A 40 kg battery slides into a vehicle's tail from behind, and a fixed post on each side must take its two ear screws. From the vehicle's centre line and the floor, the battery's flank is at 260 mm and the steel frame's inner face at 318; the ear's 6.6 mm holes are at 281, at heights 281 and 381. Lugs at the battery's front corners reach out to 280 and up to height 216, or 225 when the battery is lifted over its stop, and must pass beneath the post. Allow for a jolt of 1 g along the vehicle. With two in each vehicle, 40 are made a year.

This is a flat plate, 53 × 140 mm, laser-cut from 8 mm S235 and welded by one edge to the steel frame. The ear lies against its rear face.

- Its inner edge is at 265, which leaves 5 mm beside the battery.
- Its lower edge is at 261, so the lifted lugs pass 36 mm beneath it.
- The two holes are tapped M6 in the plate itself. Eight millimetres of thread need no nut, which nobody could reach behind the ear.

A 1 g jolt puts 196 N on each post, 37 mm from the weld: 7.3 N·m, or 5 N/mm² in the plate. Thread length therefore sets the thickness, not strength. The plate is symmetrical through its thickness, so one piece turned over serves both sides.

The ear's holes leave an M6 screw only 0.3 mm of play each way, and a welded frame can easily be 1 mm out. Both posts are therefore welded while screwed to a gauge, and stay on it until the welds are cold. It is a 10 mm steel plate, 586 mm wide, that stands on the battery's shelf, which is screwed in first. Its four holes are 281 mm from its middle, 75 and 175 above the shelf, and only 6.1 mm wide, so that the ear's play is left for the battery. Where the frame is narrow, a post's outer edge is ground until it goes in; where it is wide, the weld fills the gap.

The part in build123d (millimetres):

```python
"""Battery post, drawn flat: x runs out from the vehicle's centre line, y up from the floor."""

from build123d import *

CUT = Mode.SUBTRACT
SIDES = (-1, 1)


def grid(a, b, centre=(0, 0)):
    """Four points, a by b apart."""
    return [(centre[0] + i * a / 2, centre[1] + k * b / 2) for i in SIDES for k in SIDES]


FLOOR_Z = 203
FRAME_T = 8
FRAME_Y = 318
SHELF_T = 3
BATTERY = (270, 520, 220)
BATTERY_Z = FLOOR_Z + SHELF_T
BATTERY_SCREWS = grid(562, 100, (0, 125))           # out from the centre line, and up from the battery's base


def span(x, y, r=0, mode=Mode.ADD):
    """A rectangle from x[0] to x[1] and y[0] to y[1]."""
    with Locations((sum(x) / 2, sum(y) / 2)):
        size = abs(x[1] - x[0]), abs(y[1] - y[0])
        RectangleRounded(*size, r, mode=mode) if r else Rectangle(*size, mode=mode)


def about(middle, size):
    return middle - size / 2, middle + size / 2


def holes(d, spots):
    with Locations(*spots):
        Circle(d / 2, mode=CUT)


with BuildPart() as p:
    with BuildSketch():
        span((BATTERY[1] / 2 + 5, FRAME_Y), about(BATTERY_Z + 125, 140))
        holes(6, [(y, BATTERY_Z + z) for y, z in BATTERY_SCREWS[2:]])      # tapped M6; they also hold the post to its welding gauge
    extrude(amount=FRAME_T)

result = p.part
```
